A 2 kg camera rides on this tilting seat, with the tilt servo inside. Datum: the middle of the tilt axis, x along it, y to the tail, z up.

- Pivot parts 9.57 mm across press into both sides, whose outer faces are 90 mm apart.
- The servo's case, 40.6 × 19.8 mm, goes through the side at -x, centred on y -33, z -0.5, with M2.5 screws on 48 × 10 mm. It is fitted from below. Its 16-tooth pinion runs round a 40-tooth gear, module 0.8, that stands still on the tilt axis; their centres are 22.48 mm apart.
- The seat is at z 19, flat over 110 × 70 mm or more. The camera's centre is 51 mm above it. A 1/4-20 screw and a 12 mm strap hold it.
- The front tilts 40° up and 10° down. Steady torque is 0.75 N·m.
- A fixed plate lies at z -66; stay 10 mm clear.
- Stay within 110 mm of the vertical axis.
- 100 a year.

Travel centres on 15° up, so the camera should balance there: 70 mm × tan 15° puts its screw 19 mm ahead of the axis. At the ends it asks 19.6 N × 72.5 mm × sin 25° = 0.60 N·m.

The piece is an inverted channel of 2.5 mm 5052-H32, laser cut and bent twice. It is 147 mm long, with 130 × 80 mm flat ahead of a notch in the tail.

The flanges are 33 mm deep around the servo, then taper 17.5° toward the tail. At 40° a straight flange would come within 5 mm of the fixed plate; this one keeps about 22 mm.

The servo's notch opens downward. Its upper edge touches the case and takes part of the servo's reaction when the front is the heavier end. Pivot seats and servo holes are finished in one jig. The 16 mm strap slots lie close to the bends, so they are milled after bending.

The model, in build123d:

```python
"""Platform. The tilt axis is x; the servo end lies toward -y."""

from math import radians, sqrt, tan
from build123d import *

INCH = 25.4
SHEET = 2.5
BEND_R = SHEET  # least inside radius of 5052-H32
BEND_OUT = BEND_R + SHEET
SERVO_SCREW_HOLE = 2.7
CROSS_CSK_D = 4.7
EDGE = 0.3  # lead-in of the pivot seats
MODULE = 0.8
TILT_TEETH, TILT_PINION_TEETH = 40, 16
TILT_MESH_ROOM = 0.08  # on the centres, for the gear's anodising and the scatter of the servo's place
TILT_CENTRES = MODULE * (TILT_TEETH + TILT_PINION_TEETH) / 2 + TILT_MESH_ROOM
TILT_SERVO = dict(length=40.6, width=19.8, corner=1.5, down=26.6, up=9.7, boss=1.5, boss_d=13, output=9.8, holes=(48, 10), proud=0.7)  # HS-645MG
SERVO_PLAY = 0.4  # room round a case
PLATFORM_W, PLATFORM_FRONT, PLATFORM_TAIL = 90, 65.5, 81.5
PLATFORM_TOP, FLANGE_DEPTH = 19, 33
TAPER_FROM, FLANGE_TAPER = 6, 17.5
FRONT_CORNER, TAIL_CORNER = 7, 4
NOTCH_W, NOTCH_DEPTH, NOTCH_R = 78, 17, 15
STRAP_SLOT, STRAP_R = (16, 4.5), 1.6
STRAP_ALONG, STRAP_INSET = 58.5, 5.8  # along the tapered edge, and in from it
CAMERA_Y, CAMERA_HOLE, CAMERA_CSK = -19, 6.6, 8  # for a 1/4-20 tripod screw, ISO 1222
SERVO_DROP, SERVO_NOTCH_R = 0.5, 1.5
SERVO_NOTCH_TOP = TILT_SERVO["width"] / 2 - SERVO_DROP  # the gear cover bears on this edge when the servo end is the heavier
TILT_OUTPUT_Y = -sqrt(TILT_CENTRES**2 - SERVO_DROP**2)
TILT_SERVO_Y = TILT_OUTPUT_Y + TILT_SERVO["output"] - TILT_SERVO["length"] / 2
FLANGE_BOTTOM = PLATFORM_TOP - FLANGE_DEPTH
PIVOT_HOLE = INCH * 3 / 8  # seat of a stock 1/4 x 3/8 inch flanged bush
PIVOT_MOUTH = PIVOT_HOLE + 2 * EDGE


def channel_section(width, height):
    """A U of sheet, standing on y = 0."""
    with BuildSketch() as section:
        with Locations((0, height)):
            RectangleRounded(width, 2 * height, BEND_OUT)
            RectangleRounded(width - 2 * SHEET, 2 * (height - SHEET), BEND_R, mode=Mode.SUBTRACT)
            Rectangle(width, height, align=(Align.CENTER, Align.MIN), mode=Mode.SUBTRACT)
    return section.sketch


def lug_holes(servo):
    """The four lug holes about the middle of a servo's case."""
    return GridLocations(*servo["holes"], 2, 2)


def on_tilt_axis(x, side):
    """At x along the tilt axis on that side (-1 near, 1 far), z pointing outward and x up."""
    return Plane(origin=(side * x, 0, 0), x_dir=(0, 0, 1), z_dir=(side, 0, 0)).location


SIDES = (-1, 1)
STRAP_AT = Pos(TAPER_FROM, FLANGE_BOTTOM) * Rot(0, 0, FLANGE_TAPER) * Pos(STRAP_ALONG, STRAP_INSET)  # on a flange: along, up
TILT_SERVO_HOLES = [(TILT_SERVO_Y + hole.position.X, hole.position.Y - SERVO_DROP) for hole in lug_holes(TILT_SERVO)]

tail_z = FLANGE_BOTTOM + (PLATFORM_TAIL - TAPER_FROM) * tan(radians(FLANGE_TAPER))
with BuildPart() as platform:
    with BuildSketch(Plane.XZ):
        with Locations(Pos(0, PLATFORM_TOP) * Rot(0, 0, 180)):
            add(channel_section(PLATFORM_W, FLANGE_DEPTH))
    extrude(amount=PLATFORM_TAIL, both=True)
    with BuildSketch(Plane.YZ) as flange:
        Polygon((-PLATFORM_FRONT, FLANGE_BOTTOM), (TAPER_FROM, FLANGE_BOTTOM), (PLATFORM_TAIL, tail_z),
                (PLATFORM_TAIL, PLATFORM_TOP), (-PLATFORM_FRONT, PLATFORM_TOP), align=None)
        fillet(flange.vertices().group_by(Axis.X)[0].sort_by(Axis.Y)[0], FRONT_CORNER)
        fillet(flange.vertices().group_by(Axis.X)[-1].sort_by(Axis.Y)[0], TAIL_CORNER)
        Circle(PIVOT_HOLE / 2, mode=Mode.SUBTRACT)
        with Locations(STRAP_AT):
            RectangleRounded(*STRAP_SLOT, STRAP_R, mode=Mode.SUBTRACT)
    extrude(amount=PLATFORM_W, both=True, mode=Mode.INTERSECT)
    with BuildSketch(Plane.XY.offset(PLATFORM_TOP)):  # tail notch
        with Locations((0, PLATFORM_TAIL)):
            RectangleRounded(NOTCH_W, 2 * NOTCH_DEPTH, NOTCH_R)
    extrude(amount=-SHEET, mode=Mode.SUBTRACT)
    near_face = Plane.YZ.offset(-PLATFORM_W / 2)
    with BuildSketch(near_face):  # servo notch, open downward
        with Locations((TILT_SERVO_Y, FLANGE_BOTTOM)):
            RectangleRounded(TILT_SERVO["length"] + 2 * SERVO_PLAY, 2 * (SERVO_NOTCH_TOP - FLANGE_BOTTOM), SERVO_NOTCH_R)
    extrude(amount=SHEET, mode=Mode.SUBTRACT)
    mouth = platform.edges().filter_by(Axis.X).group_by(Axis.Z)[0].sort_by_distance((-PLATFORM_W / 2, TILT_SERVO_Y, 0))[:2]
    fillet(mouth, SERVO_NOTCH_R)
    with Locations([Pos(-PLATFORM_W / 2, y, z) * Rot(0, -90, 0) for y, z in TILT_SERVO_HOLES]):
        CounterSinkHole(SERVO_SCREW_HOLE / 2, CROSS_CSK_D / 2, SHEET, counter_sink_angle=90)
    with Locations([on_tilt_axis(PLATFORM_W / 2, side) for side in SIDES]):
        CounterSinkHole(PIVOT_HOLE / 2, PIVOT_MOUTH / 2, SHEET, counter_sink_angle=90)
    with Locations((0, CAMERA_Y, PLATFORM_TOP)):
        CounterSinkHole(CAMERA_HOLE / 2, CAMERA_CSK / 2, SHEET, counter_sink_angle=90)

result = platform.part
```
